This part closes the drive end of a servo motor and bolts it to the machine. Heights are from the flange face, positive into the motor.
- Machine side: 80 mm square flange, spigot 70 h7 and 3 high, four M6 screws on a 90 mm circle, tightened from behind.
- Housing: starts at 12 with a 72 mm bore and has the same 80 mm outline, fluted at the corners to a 6.5 mm radius round the M6 screws. An O-ring 69 x 1.5 seals the joint.
- Four M4 tie screws arrive at (21, 34.5) and its quarter turns, and end at height 5.
- Bearing 47 x 14 from 6 to 20, sliding, with a wave spring in the 1.5 mm before it.
- Shaft seal 30 x 5 from -2.5 to 2.5, changed from the front; shaft 20 mm.
- Loads: 489 N radial at the bearing, 7.2 N m torque.
- Hosed down; 40,000 a year.

At 40,000 a year a die pays, so the shield is cast in A380 and only its fits, joint faces, O-ring groove and holes are cut. The bearing seat and the 72 mm register are turned in one holding from the rear, which keeps the shaft true to the housing. Spigot and seal bore follow from the front.

Solid metal between bearing and rim would be thick and porous. A hollow there leaves a 3.5 mm wall round the bearing, a web of about 4 mm and six ribs that carry the radial load to the rim. Cored pockets thin the corners beside the flutes.

The flange is 8 mm thick. Above it the corners are fluted, so that the screw heads and a long key have room. The M4 holes are blind, with 2 mm left in front of the drill point, so no water enters along the threads. A 2 mm lip parks the seal on one side and the wave spring on the other.

The model, in FreeCAD:

```python
"""Front shield."""

import math
import FreeCAD as App
import Part
from FreeCAD import Vector

FLANGE, FLANGE_T, CROWN_R, CORNER_R = 80, 8, 300, 2.5
SPIGOT_D, SPIGOT_H, MOUNT_PCD, MOUNT_HOLE = 70, 3, 90, 7  # 80 mm servo flange: spigot 70 h7, four M6 on PCD 90
FLUTE_R = 6.5
Z_HOUSING = 12
TIE_AT = (21, 34.5)
TIE_TAP = (8.2, 9.4)
STOCK = 0.5
LEAD_IN = 0.5
STATOR_SEAT = 72
REGISTER_H = 5
REGISTER_PLAY = 0.04
POCKET_D = 5.8
RING_GROOVE_W = 2
RING_GROOVE_DEPTH = 1.2
RING_AT = 2.3
FRONT_BEARING, Z_FRONT_BEARING = (20, 47, 14, 28.6), 6
Z_COLLAR = Z_FRONT_BEARING + FRONT_BEARING[2]
SEAL_D = 30
Z_SEAL = 2.5
FRONT_LIP_D = 24
WAVE_ROOM = 1.5
FRONT_HUB_R, FRONT_RIM_R, Z_FRONT_WEB, FRONT_RIBS = 27, 33.2, 3.5, 6
THREADS = {2.5: (0.45, 2.05), 3: (0.5, 2.5), 4: (0.7, 3.3), 6: (1, 5), 12: (1.5, 10.5)}

ORIGIN, Z_AXIS = Vector(0, 0, 0), Vector(0, 0, 1)


def turned(point, angle):
    c, s = math.cos(math.radians(angle)), math.sin(math.radians(angle))
    return point[0] * c - point[1] * s, point[0] * s + point[1] * c


def on_circle(radius, angles):
    return [turned((radius, 0), a) for a in angles]


QUARTERS = (0, 90, 180, 270)
TIES = [turned(TIE_AT, a) for a in QUARTERS]
POCKETS = [turned(TIE_AT[::-1], a) for a in QUARTERS]
MOUNTS = on_circle(MOUNT_PCD / 2, [a + 45 for a in QUARTERS])


def register(bore, z, way):
    """A shield's spigot, from its end to the shoulder at z."""
    r, end = (bore - REGISTER_PLAY) / 2, z + way * REGISTER_H
    return [(r - LEAD_IN, end), (r, end - way * LEAD_IN), (r, z)]


def steps(rows, way, inside=False):
    """Diameters that begin at their z with a lead-in chamfer, and run along way to the next."""
    points, side = [], 1 if inside else -1
    for (d, z, edge), following in zip(rows, rows[1:]):
        points += [(d / 2 + side * edge, z), (d / 2, z + way * edge)] if edge else [(d / 2, z)]
        points.append((d / 2, following[1]))
    return [p for p, q in zip(points, [(0, 0)] + points) if math.dist(p, q) > 1e-6]


FRONT_SPIGOT = steps([(SPIGOT_D - 0.02, -SPIGOT_H, LEAD_IN), (0, 0, 0)], 1)
FRONT_BORES = steps([(FRONT_BEARING[1], Z_COLLAR, LEAD_IN), (FRONT_LIP_D, Z_FRONT_BEARING - WAVE_ROOM, 0), (0, Z_SEAL - 1, 0)], -1, True)
SEAL_BORE = steps([(SEAL_D, -SPIGOT_H, LEAD_IN), (0, Z_SEAL, 0)], 1, True)  # open to the front: the seal is changed from outside


def line(a, b):
    return Part.LineSegment(a, b).toShape()


def arc(a, b, c):
    return Part.Arc(a, b, c).toShape()


def profile(points):
    """An outline through (x, z), or (x, z, radius) at a round corner."""
    places = [Vector(p[0], 0, p[1]) for p in points]
    edges, corners = [], []
    for i, p in enumerate(places):
        if len(points[i]) == 2:
            corners.append((p, p))
            continue
        radius = points[i][2]
        back = (places[i - 1] - p).normalize()
        ahead = (places[(i + 1) % len(places)] - p).normalize()
        half = back.getAngle(ahead) / 2
        start = p + back * (radius / math.tan(half))
        end = p + ahead * (radius / math.tan(half))
        middle = p + (back + ahead).normalize() * (radius / math.sin(half) - radius)
        edges.append(arc(start, middle, end))
        corners.append((start, end))
    for this, following in zip(corners, corners[1:] + corners[:1]):
        edges.append(line(this[1], following[0]))
    return Part.Face(Part.Wire(Part.sortEdges(edges)[0]))


def revolved(face):
    return face.revolve(ORIGIN, Z_AXIS, 360)


def to_axis(points):
    return profile([(0, points[0][1]), *points, (0, points[-1][1])])


def beyond(points, way, inner=0):
    """All that is turned off outside a spigot and its shoulder, and off its end as far in as inner."""
    end, shoulder = points[0][1], points[-1][1]
    return profile([(inner, end), *points, (FLANGE, shoulder), (FLANGE, end + way * 2), (inner, end + way * 2)])


def crowned(inset, z):
    """The flange's outline at z, with its crowned sides and round corners drawn in by inset."""
    back = CROWN_R - FLANGE / 2
    centre = (math.sqrt(2 * (CROWN_R - CORNER_R) ** 2 - back ** 2) - back) / 2
    angle = math.asin(centre / (CROWN_R - CORNER_R))
    r = CROWN_R - inset
    x, y = r * math.cos(angle) - back, r * math.sin(angle)
    tip = centre + (CORNER_R - inset) * math.sqrt(0.5)
    edges = []
    for a in QUARTERS:
        start, side, end, corner, following = [
            Vector(*turned(p, a), z) for p in ((x, -y), (r - back, 0), (x, y), (tip, tip), (y, x))]
        edges += [arc(start, side, end), arc(end, corner, following)]
    return Part.Wire(edges)


def flute(inset, z):
    """What a flute takes off the first corner at z, with a 1 mm round to each crowned side."""
    m, back = MOUNTS[0][0], CROWN_R - FLANGE / 2
    cy = m - FLUTE_R - 1
    angle = math.asin(cy / (CROWN_R - 1))
    cx = (CROWN_R - 1) * math.cos(angle) - back
    r, flute_r = 1 - inset, FLUTE_R + inset

    def around(radius, a):
        return cx + radius * math.cos(a), cy + radius * math.sin(a)

    half = [around(r + 20, angle), around(r, angle), around(r, (angle + math.pi / 2) / 2), (cx, cy + r), (m, m - flute_r)]
    outer, a, b, c, d = [Vector(x, y, z) for x, y in half]
    outer2, a2, b2, c2, d2 = [Vector(y, x, z) for x, y in half]
    middle = m - flute_r * math.sqrt(0.5)
    return Part.Wire([
        line(outer, a), arc(a, b, c), line(c, d),
        arc(d, Vector(middle, middle, z), d2),
        line(d2, c2), arc(c2, b2, a2), line(a2, outer2), line(outer2, outer),
    ])


def drafted(outline, bottom, top, angle):
    """A block from bottom to top whose walls lean in by that angle from the casting's front face."""
    slope = math.tan(math.radians(angle))
    return Part.makeLoft([outline((z + STOCK) * slope, z) for z in (bottom, top)], True, True)


def cores(places, d, z, depth, angle):
    """Round cores that run down from z and narrow by that angle."""
    end = d / 2 - depth * math.tan(math.radians(angle))
    return [Part.makeCone(d / 2, end, depth, Vector(x, y, z), Vector(0, 0, -1)) for x, y in places]


def tapped(d, thread, drill):
    """A blind tapped hole below z = 0."""
    core = THREADS[d][1] / 2
    return revolved(profile([(0, 0), (d / 2, 0), (d / 2, -thread), (core, -thread), (core, -drill), (0, -drill - core * math.tan(math.radians(20)))]))


def front_shield_casting():
    rim_end, seat = Z_HOUSING + REGISTER_H + STOCK, Z_FRONT_BEARING - WAVE_ROOM
    casting = drafted(crowned, -STOCK, Z_HOUSING + STOCK, 1)
    corner = drafted(flute, FLANGE_T, Z_HOUSING + 2 * STOCK, 1)
    for a in QUARTERS:
        casting = casting.cut(corner.rotated(ORIGIN, Z_AXIS, a))
    casting = casting.fuse(revolved(to_axis([(SPIGOT_D / 2 + STOCK - 0.1, -SPIGOT_H - STOCK), (SPIGOT_D / 2 + STOCK + 0.1, 0)])))
    casting = casting.fuse(revolved(to_axis([(STATOR_SEAT / 2 + STOCK + 0.1, Z_HOUSING), (STATOR_SEAT / 2 + STOCK - 0.1, rim_end)])))

    # hollow behind the web, bearing hub and ribs
    casting = casting.fuse(Part.makeCylinder(FRONT_HUB_R + 0.5, Z_COLLAR))
    hollow = revolved(profile([(FRONT_HUB_R, Z_COLLAR), (FRONT_HUB_R + 0.6, Z_FRONT_WEB, 1.5), (FRONT_RIM_R - 0.6, Z_FRONT_WEB, 1.5), (FRONT_RIM_R, Z_COLLAR)]))
    casting = casting.cut(hollow.rotated(ORIGIN, Z_AXIS, 30))  # its seam lies under a rib
    # the ribs are rooted 1 mm deep in the web
    low = math.tan(math.radians(3))
    high = -10 * low
    rib = Part.makeWedge(-4 - low, -1, -1.5 - low, -1.5 - high, -4 - high,
                         4 + low, 10, 1.5 + low, 1.5 + high, 4 + high)
    rib.rotate(ORIGIN, Vector(1, 0, 0), 90)
    rib.translate(Vector((FRONT_HUB_R + FRONT_RIM_R) / 2, 0, Z_FRONT_WEB))
    for i in range(FRONT_RIBS):
        casting = casting.fuse(rib.rotated(ORIGIN, Z_AXIS, 30 + i * 360 / FRONT_RIBS))
    casting = casting.removeSplitter()

    # recess in the spigot's face and cored bore
    casting = casting.cut(revolved(profile([(19, -SPIGOT_H - STOCK), (21, -0.5, 1), (30, -0.5, 1), (31, -SPIGOT_H - STOCK)])))
    bearing, seal, lip = (d / 2 - STOCK for d in (FRONT_BEARING[1], SEAL_D, FRONT_LIP_D))
    casting = casting.cut(revolved(to_axis([
        (bearing + 0.25, Z_COLLAR), (bearing - 0.3, seat + STOCK, 1), (lip + 0.1, seat + STOCK), (lip - 0.1, Z_SEAL - STOCK),
        (seal - 0.2, Z_SEAL - STOCK, 1), (seal + 0.2, -SPIGOT_H - STOCK)])))
    for core in (cores(MOUNTS, MOUNT_HOLE - 0.4, FLANGE_T, FLANGE_T + STOCK, 3)
                 + cores(TIES, 3.1, Z_HOUSING + STOCK, 8, 2)
                 + cores(POCKETS, POCKET_D, Z_HOUSING + STOCK, 10, 3)):
        casting = casting.cut(core)
    return casting


shield = front_shield_casting()
shield = shield.cut(revolved(beyond(FRONT_SPIGOT, -1)))
shield = shield.cut(revolved(beyond(register(STATOR_SEAT, Z_HOUSING, 1), 1, FRONT_RIM_R - 2)))
shield = shield.cut(revolved(to_axis(FRONT_BORES)))
shield = shield.cut(revolved(to_axis(SEAL_BORE)))

groove_at = Vector(0, 0, Z_HOUSING + RING_AT - RING_GROOVE_W / 2)
groove = Part.makeCylinder(FLANGE / 2, RING_GROOVE_W, groove_at)
groove = groove.cut(Part.makeCylinder(STATOR_SEAT / 2 - RING_GROOVE_DEPTH, RING_GROOVE_W, groove_at))
shield = shield.cut(groove)

for x, y in MOUNTS:
    shield = shield.cut(Part.makeCylinder(MOUNT_HOLE / 2, FLANGE_T, Vector(x, y, 0)))
tie_hole = tapped(4, *TIE_TAP)
for x, y in TIES:
    shield = shield.cut(tie_hole.translated(Vector(x, y, Z_HOUSING)))

result = shield.removeSplitter()
Part.show(result)
```
